The front half of a boat's wing is two ASA skins, each 1.7 mm thick, with nothing between them. Please back them so that they can't flap or dent.

Take x forwards from the axis of the wing's 42 mm tube, z up from its root. The tube's face is at x = 21, and the skins meet in front between x = 245 and 255. A packing block ends at z = 30 and a rib begins at z = 379. Near the tube the gap between the skins is 52.6 mm at the root and 46.6 mm at the rib; it narrows towards the front. The skins are closed over your part from both sides.

A storm presses on either skin with 3.2 kPa. Water may get in, and every gram here sits high above the keel. One per wing, 100 wings a year.

Light, closed-cell foam fits: 3.2 kPa is a small pressure for it, it drinks no water if the wing leaks, and it adds little weight aloft.

The block covers x = 25 to 225 and z = 34 to 377. That leaves 4 mm to the tube, 4 mm to the packing block and 2 mm to the rib, so it never fouls them as the wing is closed. It stops short of the nose, where the skins' tight curve is stiff already.

Both broad faces follow the skins with 0.1 mm for glue, so each skin is held over the whole face and passes its load to the other.

It is moulded to shape, as carving two curved faces on each block would be slow. The mould parts on the wing's middle plane, so the edges lean 3° from there to both sides, and the corners have a radius of 8 mm.

The part in build123d (millimetres):

```python
"""Fore core."""

import math
from build123d import *

BOND = 0.1  # glue line
SKIN_T = 1.7
NOSE_R = 8
TAIL_R = 5
WING = [(0, -197, 250, 56), (180, -210, 257, 55), (385, -218, 247, 50), (620, -165, 160, 34)]  # z, trailing edge, leading edge, thickness
KNUCKLE = WING[2][0]
SPAN = WING[3][0]
SPAR_TO = 395
CORES = {"fore": (25, 225, 34, KNUCKLE - 8), "aft": (-172, -25, 34, KNUCKLE - 8), "top": (-145, 135, SPAR_TO + 4, SPAN - 9)}  # x and z, from and to


def wing_row(z):
    """Trailing edge, leading edge and thickness: curved up to the knuckle, straight from there to the tip."""
    rows = WING[:3] if z <= KNUCKLE else WING[2:]
    weights = [math.prod((z - other[0]) / (row[0] - other[0]) for other in rows if other is not row) for row in rows]
    return [sum(w * row[k] for w, row in zip(weights, rows)) for k in (1, 2, 3)]


def wing_side(z, inset, thick=None):
    """Three arcs from the trailing to the leading edge on the port side, by inset inside the skin."""
    aft, fore, full = wing_row(z)
    half, tail, nose = (thick or full) / 2, aft + TAIL_R, fore - NOSE_R
    low, high = 200, 1e5
    for _ in range(50):  # the radius of the arc that touches tail and nose
        radius = (low + high) / 2
        reach = [math.sqrt((radius - r) ** 2 - (radius - half) ** 2) for r in (TAIL_R, NOSE_R)]
        low, high = (radius, high) if sum(reach) < nose - tail else (low, radius)
    centre = Vector(tail + reach[0], half - radius, z)
    a, b = (centre + (Vector(x, 0, z) - centre).normalized() * (radius - inset) for x in (tail, nose))
    slant = math.sqrt(0.5)
    return [Edge.make_three_point_arc((aft + inset, 0, z), (tail - (TAIL_R - inset) * slant, (TAIL_R - inset) * slant, z), a),
            Edge.make_three_point_arc(a, (centre.X, half - inset, z), b),
            Edge.make_three_point_arc(b, (nose + (NOSE_R - inset) * slant, (NOSE_R - inset) * slant, z), (fore - inset, 0, z))]


def wing_section(z, inset):
    side = wing_side(z, inset)
    return Wire(side + [edge.mirror(Plane.XZ) for edge in side[::-1]])


def wing_body(inset, heights):
    return Solid.make_loft([wing_section(z, inset) for z in heights])


def wing_core(aft, fore, low, high):
    """A block of foam between the skins, drafted from the wing's middle plane."""
    with BuildPart() as core:
        with BuildSketch(Plane.XZ):
            with Locations(((aft + fore) / 2, (low + high) / 2)):
                RectangleRounded(fore - aft, high - low, 8)
        extrude(amount=30, both=True, taper=3)
        add(wing_body(SKIN_T + BOND, (0, KNUCKLE / 2, KNUCKLE) if low < KNUCKLE else (KNUCKLE, SPAN)), mode=Mode.INTERSECT)
    return core.part


result = wing_core(*CORES['fore'])
```
